A pneumatic gripper needs 2,000 of these cylinder bodies a year. A 31.7 mm piston with a rubber seal for a 32 mm bore runs in it at up to 0.6 MPa, for 5 million cycles. Two covers, 50 mm square, clamp it between faces 44.7 mm apart, with four M5 screws on a 38 mm square that pull with 10 kN in all. Measured from the lower end, the lower cover's spigot, 36.42 mm across, reaches up 12.9 mm and carries a loose plate 36.4 mm across and 3.5 mm thick, which the tube must not clamp: the tube's shoulder presses only on an O-ring, 34 x 1 mm, in a rebate 0.7 mm deep in the plate's upper rim, and must squeeze it by 20% to hold the plate down. The upper cover's spigot is 31.92 mm across and 4 mm long. Both spigots carry O-rings. Two bought switches for round grooves, with a 4 mm foot and 28.5 mm long, must sense a magnet on the piston from any side, and go in with the covers on.

Every side needs switch grooves and every corner a screw hole, all running the full length. An extrusion in 6063-T6 gives them without cutting.

- The section is 48 mm square, inside the covers' outline. Each side has a panel sunk by 2.5 mm with two 4.4 mm grooves, whose 3.5 mm mouths hold the switch's foot.
- The covers shut the grooves' ends, so the lips are milled away over 31 mm, 6.4 mm wide, from the top in one groove and from the bottom in the other.
- The lower end is bored to 36.5 mm, 16.5 mm deep: 0.1 mm more than spigot and plate together. With the rebate's 0.7 mm that leaves the plate's 1 mm O-ring 0.8 mm, the 20% squeeze it needs. Under pressure the wall to the grooves is thinnest here, 1.3 mm, and 0.6 x 18.25 / 1.3 gives only 8 MPa.
- Cones 1.2 mm long, 0.5 mm a side, lead each seal in.
- The bore is honed and hard anodised for the running seal.

The model, in build123d:

```python
"""Tube. The cylinder. Its lower end lies at z = 0."""

from build123d import *

SQUARE = 50
SIDES = (0, 90, 180, 270)  # front, right, back, left
ROD_PITCH = 38
M5_CLEARANCE = 5.5
BORE = 32  # honed to Ra 0.2, hard anodised, and greased for life
TUBE_W, TUBE_L, TUBE_CORNER = 48, 44.7, 2.5
PANEL_W, PANEL_MOUTH, PANEL_DEPTH = 28, 32, 2.5  # the sunk panel of each side
GROOVE_PITCH, GROOVE_D, GROOVE_MOUTH, GROOVE_DEPTH = 20.5, 4.4, 3.5, 4.5  # for 4 mm round-groove switches
DIE_R = 0.4  # corners of the extrusion
ENTRY_W, ENTRY_L, ENTRY_DEPTH = 6.4, 31, 2.8  # the lips are milled away here to let a switch in
RECESS_D = 36.5  # takes the lower cover's spigot and the partition, the loose plate on it
SEAL_LEAD_L, SEAL_LEAD_R = 1.2, 0.5  # cone over which the seals go in
PANEL_R = TUBE_W / 2 - PANEL_DEPTH
GROOVE_R = PANEL_R - GROOVE_DEPTH + GROOVE_D / 2  # from the centre line to the plane of the grooves' axes
BASE_SPIGOT_H = 12.9
PARTITION_H = 3.5
SHOULDER_GAP = 0.1
RECESS_H = BASE_SPIGOT_H + PARTITION_H + SHOULDER_GAP
ROD_PLACES = [(x * ROD_PITCH / 2, y * ROD_PITCH / 2) for x, y in ((-1, -1), (1, -1), (1, 1), (-1, 1))]


def half_section(*points):
    """Half section of a turned feature, from (diameter, z) points."""
    with BuildSketch(Plane.XZ) as section:
        with BuildLine():
            Polyline([(d / 2, z) for d, z in points], close=True)
        make_face()
    return section.sketch


def on_side(side, across, z, out=SQUARE / 2):
    """A place on one of the four sides, with its z axis outward."""
    return Rot(0, 0, side) * Pos(across, -out, z) * Rot(90, 0, 0)


def tube_section(bore=BORE):
    """Section of the extruded tube: on each side a sunk panel with two switch grooves."""
    with BuildSketch() as side:
        with BuildLine():
            Polyline((PANEL_R, -PANEL_W / 2), (TUBE_W / 2, -PANEL_MOUTH / 2),
                     (TUBE_W / 2, PANEL_MOUTH / 2), (PANEL_R, PANEL_W / 2), close=True)
        make_face()
        with Locations((GROOVE_R, -GROOVE_PITCH / 2), (GROOVE_R, GROOVE_PITCH / 2)):
            Circle(GROOVE_D / 2)
            Rectangle(PANEL_R - GROOVE_R, GROOVE_MOUTH, align=(Align.MIN, Align.CENTER))
    with BuildSketch() as section:
        Rectangle(TUBE_W, TUBE_W)
        chamfer(section.vertices(), TUBE_CORNER)
        with PolarLocations(0, 4):
            add(side.sketch, mode=Mode.SUBTRACT)
        fillet([v for v in section.vertices() if max(abs(v.X), abs(v.Y)) > GROOVE_R + DIE_R], DIE_R)
        Circle(bore / 2, mode=Mode.SUBTRACT)
        with Locations(ROD_PLACES):
            Circle(M5_CLEARANCE / 2, mode=Mode.SUBTRACT)
    return section.sketch


with BuildPart() as tube:
    extrude(tube_section(), amount=TUBE_L)
    # recess for the partition, and a cone wherever a seal goes in
    revolve(half_section(
        (0, 0), (RECESS_D + 2 * SEAL_LEAD_R, 0), (RECESS_D, SEAL_LEAD_L), (RECESS_D, RECESS_H),
        (BORE + 2 * SEAL_LEAD_R, RECESS_H), (BORE, RECESS_H + SEAL_LEAD_L),
        (BORE, TUBE_L - SEAL_LEAD_L), (BORE + 2 * SEAL_LEAD_R, TUBE_L), (0, TUBE_L)), mode=Mode.SUBTRACT)
    # switch entries: on each side the left groove opens from the top, the right one from the bottom
    for side in SIDES:
        with BuildSketch(Plane(on_side(side, 0, 0, PANEL_R))):
            with Locations((-GROOVE_PITCH / 2, TUBE_L), (GROOVE_PITCH / 2, 0)):
                SlotOverall(2 * ENTRY_L, ENTRY_W, rotation=90)
        extrude(amount=-ENTRY_DEPTH, mode=Mode.SUBTRACT)

result = tube.part
```
